Design the pin that a steered wheel's knuckle turns on. Each knuckle has one above and one below, so that is 1,600 a year.

Depths are from the outer face of the axle plate, going in. The plate is 31.75 mm thick with a reamed 35 mm hole. From 32.25 to 52.25 mm comes the knuckle's bronze bush, bore 35. The space is free to 110 mm. Outside, a 12 mm round retaining bar runs parallel to the plate, with its axis 8 mm above it, and is bolted down 60 mm from the pin's axis; it has to stop the pin from turning or dropping out.

With 51 kN on one wheel, whose middle is 272 mm outboard, each pin takes about 47.5 kN sideways through the bush. The knuckle swings 45° one way and 36° the other, in mud, and greasing can't be relied on.

The side load acts at the middle of the bush, 10.5 mm from the axle plate. That gives 47,500 × 10.5 = 0.5 kNm in a 34.9 mm pin, or about 120 MPa of bending, with 50 MPa of mean shear. The bush sees 47,500 / (35 × 20) = 68 MPa. A hard, smooth surface matters more here than bulk strength, so the pin is 42CrMo4, turned, hardened, ground and hard-chromed.

It is 90 mm long: 64 mm inside, which passes right through the bush, and 26 mm outside. A 12.5 mm cross hole, centred 8 mm above the plate, takes the retaining bar. That part of the pin carries no wheel load, so the hole costs no strength.

Both ends have 2 mm chamfers to lead the pin through the reamed hole and the bush.

CAD program (FreeCAD, mm):

```python
"""Kingpin."""

import FreeCAD as App
import Part
from FreeCAD import Vector

RUN = 0.1
PIN = 45
PIN_OUT = 26
KEEPER_EYE = 16
KEEPER_HOLE = 12.5
KING = 35
KINGPIN = 90

length = KINGPIN
d = KING

p = Part.makeCylinder((d - RUN) / 2, length, Vector(0, 0, PIN_OUT - length))
p = p.makeChamfer(2, [e for e in p.Edges if isinstance(e.Curve, Part.Circle)])

keeper_hole = [
    Part.makeCylinder(KEEPER_HOLE / 2, PIN, Vector(0, 0, KEEPER_EYE / 2), Vector(x, 0, 0))
    for x in (1, -1)
]

result = p.cut(keeper_hole)
Part.show(result)
```
